- Encloses a servo drive's electronics and forms its operating front. From the lower left front corner: x right, y rearward, z up.
- The left side, behind y = 24.5, is closed by a heat sink with M3 threads at x 4.5, y 45 and 120, top and bottom. A rear plate has threads at (61, 131), top and bottom.
- The boards inside reach from z 5 to 173 and back to y 135.
- Front: display at z 156.5; four keys at z 143.5, pitch 9.8; sockets at x 47, z 121, 81.4 and 30, the D-subs' faces at y 2.7.
- The board of display and keys is held inside the front by four 2.9 tapping screws, 50 x 24 apart round x 33.5, z 153; its front face lies at y 12.2.
- The right side carries a label, 70 long and 50 high, round y 64, z 89.
- Eight terminals round z 70.5, wires leaving to the left. Their hinged guard has 3.5 mm pins at x 23.7, y 3.
- 310 V inside, IP20, 40 °C; warm air must get out.
- 10,000 a year; the cabinet leaves 80 in width.

A front with this many openings, hinge seats and pockets is one injection moulding. PC-ABS V0 is tough enough for snap lips and does not feed a fire.

The cover is 67 wide at the front, with 2.5 mm walls and 0.5° of draft. It is open at the rear and toward the heat sink, so it slides on over the finished boards and six countersunk M3 screws hold it.

The panel of display and keys is sunk 3 mm, so that the keys stay behind the front and are not pressed by accident. The sockets sit in pockets 6.5 deep, which let the D-subs' shells stand clear of the wall for a plug's hood.

Vents are 2.6 wide at a pitch of 5.25: far too narrow for a finger, with ribs as wide as the slots. The guard's pins snap past a 3.3 mm neck; a slit behind each lip lets it spring.

The model, in build123d:

```python
"""Drive cover."""

import math
from build123d import *

CASE_W, CASE_H, CASE_D, WALL, CASE_DRAFT = 67, 178, 138, 2.5, 0.5
CASE_R, CASE_CHAMFER, RETURN_D = 1.5, 1.2, 24
POCKET_WALL = 2  # of the panel and the pockets in the front; inside corners are rounded with half the wall
PANEL, PANEL_AT, PANEL_DEEP, PANEL_SLOPE = (62, 36), 153, 3, 2.5  # the sunk panel of display and keys
WINDOW, WINDOW_R, WINDOW_AT, WINDOW_T, WINDOW_LEDGE = (38, 15.5), 1, 156.5, 0.5, 1.5
BUTTON, BUTTON_PITCH, BUTTON_AT, BUTTON_PLAY = (8.4, 6.4), 9.8, 143.5, 0.2
PORT_X, PORT_W, PORT_DEEP, PORT_OPEN = 47, 19, 6.5, 14
PORTS = ((121, 18.5), (81.4, 56.8), (30, 42.6))  # height and length of the pockets: serial, control, encoder
BAY_W, BAY_H, BAY_AT, BAY_DEEP, BAY_OPEN, BAY_SIDE = 27, 79, 70.5, 6.5, 18, 15  # the terminal bay
LID_T = 1.5
LID_PLAY = 0.3
HINGE_X = 23.7
HINGE_Y = 3
HINGE_L = 1.8
HINGE_SEAT, HINGE_NECK, HINGE_MOUTH, HINGE_LIP, HINGE_SLIT = 3.7, 3.3, 4, 1.2, 1  # each pin snaps in past a springy lip
CATCH_AT = 5.8
CATCH_H = 0.15
CATCH_RAMP = 1.2
VENT_W, VENT_PITCH, VENT_L, VENT_FROM, VENTS = 2.6, 5.25, 33, 26, 20
VENT_ROWS, VENTS_BY_LABEL, ROOF_VENT_X = (141, 37), 4, 38
CASE_SCREWS, SUNK_HEAD = (45, 120), 6.72  # ISO 10642 M3 along top and bottom
SIDE_LABEL = (70, 50)
SIDE_LABEL_AT = (64, 89)
SINK_BACK = 1.5
SINK_FACE = 7.5
TIE_EAR_AT = (61, 131)
DISPLAY_BOARD_Y = 12.2
DISPLAY_SCREWS = (50, 24)
SLOPE = math.tan(math.radians(CASE_DRAFT))
BUTTON_X = [(k - 1.5) * BUTTON_PITCH for k in range(4)]
CASE_SCREW_X = (SINK_BACK + SINK_FACE) / 2
SINK_SCREWS = [(CASE_SCREW_X, y) for y in CASE_SCREWS]


def outline(points, plane=Plane.XY, radius=0):
    """A sketch of one closed polygon."""
    with BuildSketch(plane) as sketch:
        with BuildLine():
            Polyline(*points, close=True)
        make_face()
        if radius:
            fillet(sketch.vertices(), radius)
    return sketch.sketch


def front(y):
    """The plane across the drive at y; its normal points to the front."""
    return Plane.XZ.offset(-y)


def case_body(inset, start, radius=0):
    """The drafted outside of the cover (inset 0) or its room (inset = its wall), from y = start to the rear."""
    inset -= start * SLOPE
    with BuildPart() as body:
        with BuildSketch(front(start)) as section:
            with Locations((inset, inset)):
                Rectangle(CASE_W - 2 * inset, CASE_H - 2 * inset, align=(Align.MIN, Align.MIN))
            if radius:
                fillet(section.vertices(), radius)
        extrude(amount=start - CASE_D)
        draft(body.faces() - body.faces().filter_by(Axis.Y), front(start), CASE_DRAFT)
    return body.part


def case_screw_seats(places=(*SINK_SCREWS, TIE_EAR_AT)):
    """Planes of the countersunk screws' heads, just under the cover's bottom and top."""
    return [Plane(origin=(x, y, CASE_H / 2 + side * (CASE_H / 2 + y * SLOPE - 0.1)), x_dir=(1, 0, 0), z_dir=(0, 0, side)) for side in (-1, 1) for x, y in places]


VENT_Y = [VENT_FROM + k * VENT_PITCH for k in range(VENTS)]
PANEL_BACK, PORT_BACK, BAY_BACK = PANEL_DEEP + POCKET_WALL, PORT_DEEP + POCKET_WALL, BAY_DEEP + POCKET_WALL
DISPLAY_BOSSES = [(CASE_W / 2 + i * DISPLAY_SCREWS[0] / 2, PANEL_AT + j * DISPLAY_SCREWS[1] / 2) for i in (-1, 1) for j in (-1, 1)]


def rounded_room(start):
    """The room between the cover's four walls, from y = start to the rear, with its corners rounded."""
    with BuildPart() as room:
        add(case_body(WALL, start))
        fillet(room.edges() - room.edges().group_by(Axis.Y)[-1], WALL / 2)
    return room.part


def pocket_back(centres, size, back, taper=1):
    """What stands behind a pocket of the cover's front, as far as y = back, with its root blended into the front wall."""
    with BuildPart() as pad:
        with BuildSketch(front(WALL)):
            with Locations(*centres):
                RectangleRounded(*size, POCKET_WALL)
        extrude(amount=WALL - back, taper=taper)
        Box(4 * CASE_W, WALL, 4 * CASE_H, align=(Align.CENTER, Align.MIN, Align.CENTER))
        fillet([edge for face in pad.faces().filter_by(Axis.Y) for root in face.inner_wires() for edge in root.edges()], POCKET_WALL / 2)
    return pad.part


def case_room():
    """The inside of the cover, open to the rear and toward the heat sink, with what stands behind the front."""
    ports = (PORTS[-1][0] - PORTS[-1][1] / 2 - POCKET_WALL, PORTS[0][0] + PORTS[0][1] / 2 + POCKET_WALL)
    hinges = [(HINGE_X + HINGE_SLIT, BAY_AT + side * (BAY_H + HINGE_L) / 2) for side in (-1, 1)]
    with BuildPart() as room:
        add(rounded_room(WALL))
        add(pocket_back([(CASE_W / 2, PANEL_AT)], (2 * CASE_W, PANEL[1] + POCKET_WALL), PANEL_BACK + WALL, 20), mode=Mode.SUBTRACT)
        add(rounded_room(PANEL_BACK))
        with Locations((-2 * WALL, 0, 0)):
            add(case_body(WALL, RETURN_D))
        add(pocket_back([(PORT_X, sum(ports) / 2)], (PORT_W + 2 * POCKET_WALL, ports[1] - ports[0]), PORT_BACK), mode=Mode.SUBTRACT)
        add(pocket_back([(0, BAY_AT)], (2 * BAY_W + 4.4, BAY_H + 6), BAY_BACK), mode=Mode.SUBTRACT)
        add(pocket_back(hinges, (HINGE_SEAT + HINGE_LIP + HINGE_SLIT + 4, HINGE_L + 2 * HINGE_SLIT + 4), BAY_BACK), mode=Mode.SUBTRACT)
        with BuildSketch(front(PANEL_BACK)):
            with Locations(*DISPLAY_BOSSES):
                Circle(3)
        extrude(amount=PANEL_BACK - DISPLAY_BOARD_Y, taper=1, mode=Mode.SUBTRACT)
        with BuildSketch(front(DISPLAY_BOARD_Y)):
            with Locations(*DISPLAY_BOSSES):
                Circle(1.2)  # pilots of the 2.9 tapping screws
        extrude(amount=DISPLAY_BOARD_Y - PANEL_BACK, taper=0.5)
    return room.part


def catch_section(x, root, tip, middle=0):
    """The pair of ramped detents, above and below the terminal bay's middle."""
    ramps = ((CATCH_AT - (tip - root), root), (CATCH_AT, tip), (CATCH_AT + CATCH_RAMP, root))
    return outline([*[(y, middle + z) for y, z in ramps], *[(y, middle - z) for y, z in reversed(ramps)]], Plane.YZ.offset(x))


middle = CASE_W / 2
with BuildPart() as cover:
    add(case_body(0, 0, CASE_R))
    chamfer(cover.edges().group_by(Axis.Y)[0], CASE_CHAMFER)
    add(case_room(), mode=Mode.SUBTRACT)
    # sunk panel with window and keys
    for y, slope in ((0, 0), (PANEL_DEEP, PANEL_SLOPE)):
        with BuildSketch(front(y)):
            with Locations((middle, PANEL_AT)):
                RectangleRounded(PANEL[0] - 2 * slope, PANEL[1] - slope, 1)
    loft(ruled=True, mode=Mode.SUBTRACT)
    with BuildSketch(front(PANEL_DEEP)):
        with Locations((middle, WINDOW_AT)):
            RectangleRounded(WINDOW[0] + 0.4, WINDOW[1] + 0.4, WINDOW_R)
    extrude(amount=-WINDOW_T, mode=Mode.SUBTRACT)
    with BuildSketch(front(PANEL_DEEP)):
        with Locations((middle, WINDOW_AT)):
            RectangleRounded(WINDOW[0] - 2 * WINDOW_LEDGE, WINDOW[1] - 2 * WINDOW_LEDGE, 0.5)
        with Locations(*[(middle + x, BUTTON_AT) for x in BUTTON_X]):
            RectangleRounded(BUTTON[0] + 2 * BUTTON_PLAY, BUTTON[1] + 2 * BUTTON_PLAY, 1.2)
    extrude(amount=PANEL_DEEP - PANEL_BACK, mode=Mode.SUBTRACT)
    # pockets of the three ports
    for z, long in PORTS:
        with BuildSketch(front(0)):
            with Locations((PORT_X, z)):
                RectangleRounded(PORT_W, long, 0.6)
        extrude(amount=-PORT_DEEP, taper=1, mode=Mode.SUBTRACT)
        with BuildSketch(front(PORT_DEEP)):
            with Locations((PORT_X, z)):
                RectangleRounded(PORT_OPEN, long - 2.6, 0.5)
        extrude(amount=PORT_DEEP - PORT_BACK, mode=Mode.SUBTRACT)
    # terminal bay, open to the left for the wires, with snap seats for the guard's pins
    with BuildSketch(front(0)):
        with Locations((0, BAY_AT)):
            Rectangle(2 * BAY_W, BAY_H)
    extrude(amount=-BAY_DEEP, taper=1, mode=Mode.SUBTRACT)
    with BuildSketch(front(0)):
        with Locations((0, BAY_AT)):
            Rectangle(2 * BAY_OPEN + 0.4, BAY_H)
    extrude(amount=-BAY_SIDE, taper=1, mode=Mode.SUBTRACT)
    with BuildSketch(Plane.XY.offset(BAY_AT)):
        with Locations((HINGE_X, HINGE_Y)):
            Circle(HINGE_SEAT / 2)
            Rectangle(HINGE_NECK, HINGE_Y, align=(Align.CENTER, Align.MAX))
        add(outline([(HINGE_X + side * w / 2, y) for side, w, y in ((-1, HINGE_MOUTH, 0), (1, HINGE_MOUTH, 0), (1, HINGE_NECK, HINGE_Y / 2), (-1, HINGE_NECK, HINGE_Y / 2))]))
    extrude(amount=BAY_H / 2 + HINGE_L, both=True, mode=Mode.SUBTRACT)
    lip, end = HINGE_X + HINGE_SEAT / 2 + HINGE_LIP, BAY_H / 2 + HINGE_L
    slit = [(HINGE_X, end - 0.1), (lip, end - 0.1), (lip, BAY_H / 2 - 1), (lip + HINGE_SLIT, BAY_H / 2 - 1), (lip + HINGE_SLIT, end + HINGE_SLIT), (HINGE_X, end + HINGE_SLIT)]
    for side in (-1, 1):
        extrude(outline([(x, BAY_AT + side * z) for x, z in slit[::side]], front(0)), -BAY_DEEP, taper=0.5, mode=Mode.SUBTRACT)
    extrude(catch_section(-1, BAY_H / 2 - LID_PLAY, BAY_H / 2 + CATCH_H, BAY_AT), LID_T + 1, dir=(1, 0, 0), mode=Mode.SUBTRACT)
    # vents and screws
    with BuildSketch(Plane.YZ.offset(CASE_W - WALL - 0.5)):
        with Locations(*[(y, z) for y in VENT_Y for z in VENT_ROWS]):
            SlotOverall(VENT_L, VENT_W, rotation=90)
        with Locations(*[(y, SIDE_LABEL_AT[1]) for y in VENT_Y[-VENTS_BY_LABEL:]]):
            SlotOverall(SIDE_LABEL[1] + 6, VENT_W, rotation=90)
    extrude(amount=2 * WALL, mode=Mode.SUBTRACT)
    with BuildSketch(Plane.XY.offset(-WALL)):
        with Locations(*[(ROOF_VENT_X, y) for y in VENT_Y[1:]]):
            SlotOverall(VENT_L, VENT_W)
    extrude(amount=CASE_H + 2 * WALL, mode=Mode.SUBTRACT)
    with Locations(*case_screw_seats()):
        CounterSinkHole(1.7, SUNK_HEAD / 2, 2 * WALL, 90)

result = cover.part
```
